Design the left wall of a delivery robot's lower body. x counts from its middle, y to the rear, z up from the ground, in mm.
- Track mount on the outer face, x 109: 46 mm spigot, 4.5 long, at (y −80, z 143); four M5 on a 58 mm circle. It brings 190 N from 112 mm further out, triple on bumps.
- Cross-shaft bush, 26 mm, at (−35, 276); three M4 on 42 mm.
- Door hinge bush, 10 mm, at (−195, 125). The shut door's edges are at y −201.5; elsewhere leave fingers 25 mm.
- Torso on top, z 321: M5 at x 84, y −160, 70, 160. Rubber stop below: M5 at x 86.5, y 10.
- Tow bar at (193.5, 236), actuator beam at (50, 198): two M6 each, 13 apart in height.
- Tray: M5 at z 118, y −14, 80, 160. Bulkheads: M5 at y −164, z 128, 290, and y 166, z 150, 268.
- Hull posts, M5: (−140, 178), (−62, 243), (170, 178), (170, 243).

60 a year, in spray.

The track's offset load decides the thickness. 190 N at 112 mm is 21 N·m, or 64 N·m on bumps. The mount's bolts stand 41 mm apart in height, so the upper or lower pair pulls with 64,000 / (2 × 41) = 780 N a bolt. I take 5 mm aluminium 5052, which also gives the 4.5 mm spigot its full depth.

Laser cutting and one bend make the part. The bend turns a lip inward at the top, to x 70. The torso stands on it, the rubber stop hangs from it, and it stiffens the wall's upper edge.

The front edge lies at y −174, 27 mm from the shut door. Only a lug, 12 mm in radius round the hinge, reaches further forward. A 32 mm high tab at the rear holds the tow bar.

The mount's bolt holes are drilled and the hinge's seat is reamed after bending. Powder coat keeps off the spray.

The part in build123d (millimetres):

```python
"""Left chassis side. Carries a track mount, the cross shaft and the door's hinge; the torso's frame stands on its lip."""

import math
from build123d import *

X, Y, Z = Vector(1, 0, 0), Vector(0, 1, 0), Vector(0, 0, 1)
CLEAR = {3: 3.4, 4: 4.5, 5: 5.5, 6: 6.6}
CLINCH = {4: (5.4, 7.9, 2), 5: (6.4, 8.7, 2)}  # hole, body, height
STANDOFF = {3: 4.2, 4: 7.1, 5: 7.1, 6: 8.7}
PIN_D = 8
BUSH_D = PIN_D + 2
PIVOT, ROCK = (-80, 143), 10
MOUNT_PILOT = (46, 4.5)
MOUNT_PCD = 58
LEVER_L = 45
LEVER_R = (17, 12)
BUFFER, BUFFER_POST = (20, 5), 15  # a thin pad, so that the rock ends before a belt reaches the door
SHAFT_BUSH = (26, 52, 4)
SHAFT_BUSH_PCD = 42
CHASSIS_T, CHASSIS_X, CHASSIS_Y, CHASSIS_Z = 5, 109, (-174, 182), (108, 321)  # the shut door leaves a finger gap of 27 mm to its front edges
CHASSIS_IN, CHASSIS_BEND = CHASSIS_X - CHASSIS_T, 1.5 * CHASSIS_T
SHAFT = (PIVOT[0] + LEVER_L, CHASSIS_Z[1] - CHASSIS_T - BUFFER_POST - BUFFER[1] - LEVER_R[1] - LEVER_L * math.sin(math.radians(ROCK)))
CHASSIS_LIP = 70
FRAME_SCREWS = [(s * 84, y) for s in (1, -1) for y in (-160, 70, 160)]
BUFFERS = [(s * (CHASSIS_IN - CHASSIS_BEND - BUFFER[0] / 2), SHAFT[0] + s * LEVER_L) for s in (1, -1)]
TRAY_SCREWS = [(y, 118) for y in (-14, 80, 160)]
HULL_POSTS = {"Front hull": {16: (-140, 178), 20: (-62, 243)}, "Lower hull": {16: (170, 178), 20: (170, 243)}}  # by their lengths, for the screws in the hull's sides
FLANGE = 26
FRONT_SCREWS = [(CHASSIS_Y[0] + 10, z) for z in (128, 290)]
REAR_SCREWS = [(CHASSIS_Y[1] - FLANGE + 10, z) for z in (150, 268)]
TOW_AT = (193.5, 236)
TOW_TAB = 32
CHOPPER_AT = (106, 230)
CHOPPER_SCREWS = (54, 46)
HINGE = (-195, 125)
FOOT_PIN = (24, 198)
BEAM_SCREW = 8
TONGUE = (6, 18, 8)
BEAM_PAIR = 13  # two screws at each end keep a beam from turning
FOOT_BEAM_SCREWS = [(FOOT_PIN[0] + TONGUE[1] + BEAM_SCREW, FOOT_PIN[1] + s * BEAM_PAIR / 2) for s in (1, -1)]
TOW_SCREWS = [(TOW_AT[0], TOW_AT[1] + s * BEAM_PAIR / 2) for s in (1, -1)]


def along(point, way, x_dir=None):
    """The place at point whose z points along way; its y points up where it can."""
    way = Vector(way)
    return Plane(Vector(point), x_dir or (Z.cross(way) if abs(way.Z) < 0.99 else X), way).location


def ring(pcd, count, start=0):
    return [(pcd / 2 * math.cos(a), pcd / 2 * math.sin(a)) for a in (math.radians(start + 360 * k / count) for k in range(count))]


def grid(size, centre=(0, 0)):
    return [(centre[0] + a * size[0] / 2, centre[1] + b * size[1] / 2) for a in (1, -1) for b in (1, -1)]


def outline(corners):
    """A polygon of corners (x, y, radius)."""
    with BuildSketch() as sketch:
        with BuildLine():
            Polyline(*(c[:2] for c in corners), close=True)
        make_face()
        for x, y, radius in corners:
            if radius:
                fillet(sketch.vertices().sort_by_distance((x, y, 0))[0], radius)
    return facing_up(sketch.face())


def facing_up(face):
    return face if face.normal_at().Z > 0 else -face


def tangent_angles(circles):
    """For circles (centre, radius) in anticlockwise order: the outward direction of the run from each to the next."""
    return [math.atan2(b[1] - a[1], b[0] - a[0]) - math.acos((r - s) / math.dist(a, b)) for (a, r), (b, s) in zip(circles, circles[1:] + circles[:1])]


def wrapped(circles):
    """The face inside a band drawn tight round the circles."""
    angles = tangent_angles(circles)
    on = lambda k, a: Vector(circles[k][0]) + Vector(math.cos(a), math.sin(a)) * circles[k][1]
    with BuildSketch() as sketch:
        with BuildLine():
            for k, angle in enumerate(angles):
                before = angles[k - 1]
                ThreePointArc(on(k, before), on(k, before + (angle - before) % math.tau / 2), on(k, angle))
                Line(on(k, angle), on((k + 1) % len(circles), angle))
        make_face()
    return facing_up(sketch.face())


def bent(points, thickness, radius=None):
    """The section of sheet bent along points, lying to their left; the inside radius is one thickness unless given."""
    points, radius = [Vector(p) for p in points], radius or thickness
    lefts = [Z.cross(b - a).normalized() for a, b in zip(points, points[1:])]
    near, far = [], []
    for point, a, b in zip(points, [lefts[0], *lefts], [*lefts, lefts[-1]]):
        turn, moved = a.cross(b).Z, point + (a + b) * (thickness / (1 + a.dot(b)))
        radii = (0, 0) if abs(turn) < 1e-6 else (radius + thickness, radius) if turn > 0 else (radius, radius + thickness)
        near.append((point.X, point.Y, radii[0]))
        far.append((moved.X, moved.Y, radii[1]))
    return outline(near + far[::-1])


def prism(face, plane, start, end, mode=Mode.ADD):
    """Extrudes a face drawn in (y, z) for "x", (x, z) for "y" or (x, y) for "z" from start to end along that axis."""
    base, way = {"x": (Plane.YZ, X), "y": (Plane.XZ, Y), "z": (Plane.XY, Z)}[plane]
    extrude(Pos(way * start) * (base * face), end - start, dir=way, mode=mode)


def bore(points, way, diameter, depth):
    """Holes that enter at points, against way."""
    with Locations(*(along(p, way) for p in points)):
        Cylinder(diameter / 2, depth, align=(Align.CENTER, Align.CENTER, Align.MAX), mode=Mode.SUBTRACT)


def about(centre, points):
    return [(centre[0] + u, centre[1] + v) for u, v in points]


side = 1

low, top = CHASSIS_Z
lug = wrapped([(HINGE, 12), ((CHASSIS_Y[0] + 25, low + 25), 25)])
tab = outline([(y, TOW_AT[1] + s * TOW_TAB / 2, r) for y, s, r in ((CHASSIS_Y[1], -1, 0), (TOW_AT[0] + 9, -1, 6), (TOW_AT[0] + 9, 1, 6), (CHASSIS_Y[1], 1, 0))])
with BuildPart() as part:
    prism(bent([(CHASSIS_X, low), (CHASSIS_X, top), (CHASSIS_LIP, top)], CHASSIS_T, CHASSIS_BEND), "y", *CHASSIS_Y)
    for face in (lug, tab):
        prism(face, "x", CHASSIS_IN, CHASSIS_X)
    for places, diameter in (([PIVOT], MOUNT_PILOT[0] + 0.25), (about(PIVOT, ring(MOUNT_PCD, 4, 45)), CLEAR[5]), ([HINGE], BUSH_D), ([SHAFT], SHAFT_BUSH[0] + 0.25),
                             (about(SHAFT, ring(SHAFT_BUSH_PCD, 3, 90)), CLINCH[4][0]), (TRAY_SCREWS + FRONT_SCREWS + REAR_SCREWS, CLEAR[5] + 0.5), (FOOT_BEAM_SCREWS + TOW_SCREWS, CLEAR[6]),
                             ([p for posts in HULL_POSTS.values() for p in posts.values()], STANDOFF[5]), (grid(CHOPPER_SCREWS, CHOPPER_AT) * (side < 0), CLEAR[4] + 0.5)):
        if places:
            bore([(CHASSIS_X, *p) for p in places], X, diameter, CHASSIS_T)
    for places, diameter in ((FRAME_SCREWS, CLINCH[5][0]), (BUFFERS, CLEAR[5] + 0.5)):
        bore([(abs(x), y, top) for x, y in places if x * side > 0], Z, diameter, CHASSIS_T)
    if side < 0:
        mirror(about=Plane.YZ, mode=Mode.REPLACE)

result = part.part
```
